A robot's wires pass through the middle of its elbow reducer, where a sleeve of 60 mm bore spins round them at up to 2,800 rpm in oil. The wires need a fixed passage that keeps them from the sleeve and the oil from them. From the reducer's output face, counted toward the motor side, the arm housing has a 56 mm bore from 46 to 65 mm, cut back to 62 mm beside the motor, and the passage ends at 62 mm. The bore's mouth at 46 mm is chamfered to 57 mm. At the other end it runs to -96 mm, and a lip seal from -83 to -73 mm closes on its outside, which must be 58 mm there. The lip is 56 mm wide when free, and the passage is pushed into it from the motor side. Flanged plastic bushes, 52 mm outside, 30 mm in the bore and 16 mm deep, guide the bundle at both ends while it twists 128° each way. 100 a year are needed.

Only 60 mm is free inside the sleeve, so a tube of 58 mm leaves 1 mm all round and suits the seal as well. It is turned from mild steel, 158 mm long. It bears almost no load, but it has to be round and smooth under the seal lip. With a plain 0.5 mm chamfer, its end at -96 mm could fold or cut that lip: the edge would be 57 mm, 1 mm wider than the free lip. The tube can also lie 1 mm off centre in the sleeve as it goes in, so its end may be no wider than 54 mm if it is to pass inside the 56 mm lip. This end therefore has a smooth cone, from 58 mm at -90 mm down to 54 mm at -96 mm. It leaves an end face 0.6 mm wide for the bush's flange, as the bore's edge is chamfered to 52.8 mm.

The motor end is stepped down to 56.09 mm and pressed into the housing's bore. The press fit holds the tube and closes the oil room, and the step at 46 mm stops it at the right depth. A chamfer of 0.4 mm on the step would leave it flat only to 57.2 mm, so it would meet the housing on a ring 0.1 mm wide outside the bore's 57 mm mouth, which is hardly a stop. The step's edge is therefore broken by no more than 0.1 mm, which makes that ring 0.4 mm wide.

Each end is bored to 52 mm for 18 mm of length, which takes a bush with 2 mm to spare. The wall there is still 3 mm up to the cone, and 2 mm at the pressed end. Between the bushes the bore is 36 mm, 6 mm wider than theirs, so the twisting bundle rides on plastic and stays clear of the steel.

The model, in build123d:

```python
"""Cable tube 3."""

import math
from collections import namedtuple
from build123d import *

KEY = {14: (5, 2.3), 17: (5, 2.3), 20: (6, 2.8), 24: (8, 3.3), 32: (10, 3.3), 40: (6, 2.8), 42: (12, 3.3)}  # DIN 6885 width, depth in the hub; the thin-walled 40 takes the key of a 20
LEAD_IN = 0.5
PRESS = 0.03
Reducer = namedtuple("Reducer", "output spigot ring ring_angles ring_screw nose body depth flange seat thick pcd count screw bore pin drain", defaults=[0])
REDUCER_3 = Reducer(176, 134, 156, list(range(65, 296, 23)), 10, 196, 200, 84, 236, 34, 22, 218, 19, 8, 60, pin=(78, 45))
GEAR_ROOM = 46
MOTOR_SEAT = 62
BUSH_SEAT = 52
BUSH_BORE = 30
LIP_CONE = 6  # length of the smooth cone that opens the seal's lip
STOP_EDGE = 0.1  # the most that the step's edge is broken, as it stops the tube on the housing
Z = Vector(0, 0, 1)
HERE = Location()
Turned = namedtuple("Turned", "profile cuts teeth", defaults=[(), None])


def up(z):
    return Pos(0, 0, z)


def polar(r, angle, z=0):
    return Pos(r * math.cos(math.radians(angle)), r * math.sin(math.radians(angle)), z)


def rect(x0, x1, y0, y1, r=0):
    return [(x0, y0, r), (x1, y0, r), (x1, y1, r), (x0, y1, r)]


def centred(w, h, r=0):
    return rect(-w / 2, w / 2, -h / 2, h / 2, r)


def hexagon(flats):
    return [tuple(polar(flats / math.sqrt(3), a).position)[:2] for a in range(0, 360, 60)]


def outline(corners, on=HERE):
    """A sketch through corners (x, y), or (x, y, radius) where they are round."""
    turns = []
    for a, b, c in zip(corners[-1:] + corners[:-1], corners, corners[1:] + corners[:1]):
        p = Vector(*b[:2])
        if b[2:] and b[2]:
            u, v = (Vector(*a[:2]) - p).normalized(), (Vector(*c[:2]) - p).normalized()
            half = math.acos(u.dot(v)) / 2
            turns.append((p + u * (b[2] / math.tan(half)), p + (u + v).normalized() * (b[2] / math.sin(half) - b[2]), p + v * (b[2] / math.tan(half))))
        else:
            turns.append((p,))
    edges = []
    for this, following in zip(turns, turns[1:] + turns[:1]):
        edges += [Edge.make_three_point_arc(*this)] if len(this) > 1 else []
        edges += [Edge.make_line(this[-1], following[0])] if (this[-1] - following[0]).length > 1e-6 else []
    return Face(Wire(edges)).moved(on)


def prism(corners, z0, z1, on=HERE):
    return Solid.extrude(outline(corners, up(z0)), Z * (z1 - z0)).moved(on)


def half_section(profile):
    """The sketch of a round piece, through (diameter, z) or (diameter, z, corner radius)."""
    return outline([(d / 2, *rest) for d, *rest in profile], Plane.XZ.location)


def spun(profile, on=HERE):
    return Solid.revolve(half_section(profile), 360, Axis.Z).moved(on)


def rod(d, z0, z1, on=HERE, d1=None):
    return spun([(0, z0), (d, z0), (d1 or d, z1), (0, z1)], on)


def stepped(z0, outside, inside=None, chamfer=LEAD_IN):
    """A turned profile from z0 on, by steps (diameter, up to z) or cones (diameter, up to z, diameter there), its edges chamfered."""
    def run(steps):
        starts = [z0] + [s[1] for s in steps]
        return [p for s, z in zip(steps, starts) for p in (Vector(s[0] / 2, z), Vector((s[2] if s[2:] else s[0]) / 2, s[1]))]

    corners = run(outside) + run(inside or [(0, outside[-1][1])])[::-1]
    corners = [p for p, q in zip(corners, corners[1:] + corners[:1]) if (p - q).length > 1e-6]
    profile = []
    for a, b, c in zip(corners[-1:] + corners[:-1], corners, corners[1:] + corners[:1]):
        u, v, size = (b - a).normalized(), (c - b).normalized(), min(chamfer, 0.4 * (b - a).length, 0.4 * (c - b).length)
        profile += [b - u * size, b + v * size] if b.X and size > 0.1 and u.cross(v).Z > 0.99 else [b]
    return [(round(2 * p.X, 4), round(p.Y, 4)) for p in profile]


def lead_in(d):
    """The chamfer of a seat; the largest let an O-ring in."""
    return 3 * LEAD_IN if d > 250 else LEAD_IN


def cutter(cut):
    kind, place, d, depth, _, pitch = cut
    if kind == "tap":
        core, floor = d - pitch, -depth - 2 * pitch
        return spun([(0, floor), (core, floor), (core, -depth), (d, -depth), (d, 0), (0, 0)], place)
    if kind == "blind":
        return spun([(0, -depth - 0.3 * d), (d, -depth), (d, 0), (0, 0)], place)
    if kind == "seat":
        return spun([(0, -depth), (d, -depth), (d, -lead_in(d)), (d + 2 * lead_in(d), 0), (0, 0)], place)
    if kind in ("face", "window"):
        return prism(centred(*d), -depth, 0, place)
    if kind == "keyseat":
        return prism(centred(d[1], d[0], d[0] / 2), -depth, 0, place)
    if kind == "keyway":
        return prism(rect(0, d / 2 + KEY[d][1], -KEY[d][0] / 2, KEY[d][0] / 2), -depth, 0, place)
    if kind == "hexagon":
        return rod(1.3 * d, -depth, 0, place).cut(prism(hexagon(d), -depth, 0, place))
    if kind == "spigot":
        return spun([(d, -depth), (2 * d, -depth), (2 * d, 0), (d - 2 * LEAD_IN, 0), (d, -LEAD_IN)], place)
    return rod(d, -depth, 0, place)


def machine(features):
    """Takes the features from the part that is being built, like ones together."""
    for like in dict.fromkeys((c.kind, c.d) for c in features):
        add([cutter(c) for c in features if (c.kind, c.d) == like], mode=Mode.SUBTRACT)


def tooth_flank(module, count, backlash):
    """Radius and half angle of a 20 degree involute tooth: at its root, and at the foot, middle and tip of its flank."""
    pitch, angle = module * count / 2, math.radians(20)
    base, root, tip = pitch * math.cos(angle), pitch - 1.25 * module, pitch + module

    def half(r):
        roll = math.acos(min(base / r, 1))
        return (math.pi * module / 2 - backlash) / (2 * pitch) + math.tan(angle) - angle - math.tan(roll) + roll

    foot = max(base, root)
    return [(r, half(r)) for r in (root, foot, (foot + tip) / 2, tip)]


def gear_outline(module, count, z, backlash):
    flank, edges = tooth_flank(module, count, backlash), []
    for k in range(count):
        rise, fall, following = ([polar(r, 360 * n / count + side * math.degrees(a), z).position for r, a in flank] for n, side in ((k, -1), (k, 1), (k + 1, -1)))
        edges += [Edge.make_three_point_arc(*rise[1:]), Edge.make_line(rise[3], fall[3]), Edge.make_three_point_arc(*fall[:0:-1]), Edge.make_line(fall[0], following[0])]
        edges += [Edge.make_line(*side[:2]) for side in (rise, fall) if flank[1][0] > flank[0][0]]
    return Face(Wire(edges))


def cable_tube(r, bushed=False):
    inside = [(BUSH_SEAT, 6 - r.depth), (BUSH_BORE + 6, MOTOR_SEAT - 18), (BUSH_SEAT, MOTOR_SEAT)] if bushed else [(r.bore - 10, MOTOR_SEAT)]
    end, outside = -r.depth - 12, r.bore - 2
    cone, step = (r.bore - 6, end + LIP_CONE, outside), [(outside, GEAR_ROOM - STOP_EDGE), (outside, GEAR_ROOM, outside - 2 * STOP_EDGE)]
    return Turned(stepped(end, [cone, *step, (r.bore - 4 + 3 * PRESS, MOTOR_SEAT)], inside))


CABLE_TUBE_3 = cable_tube(REDUCER_3, True)
piece = CABLE_TUBE_3

with BuildPart() as part:
    revolve(half_section(piece.profile), Axis.Z)
    machine(piece.cuts)
    if piece.teeth:
        module, count, z0, z1, backlash = piece.teeth
        gaps = Face(Wire.make_circle(module * (count / 2 + 2), Plane.XY.offset(z0)), [gear_outline(module, count, z0, backlash).outer_wire()])
        extrude(gaps, z1 - z0, dir=Z, mode=Mode.SUBTRACT)

result = part.part
```
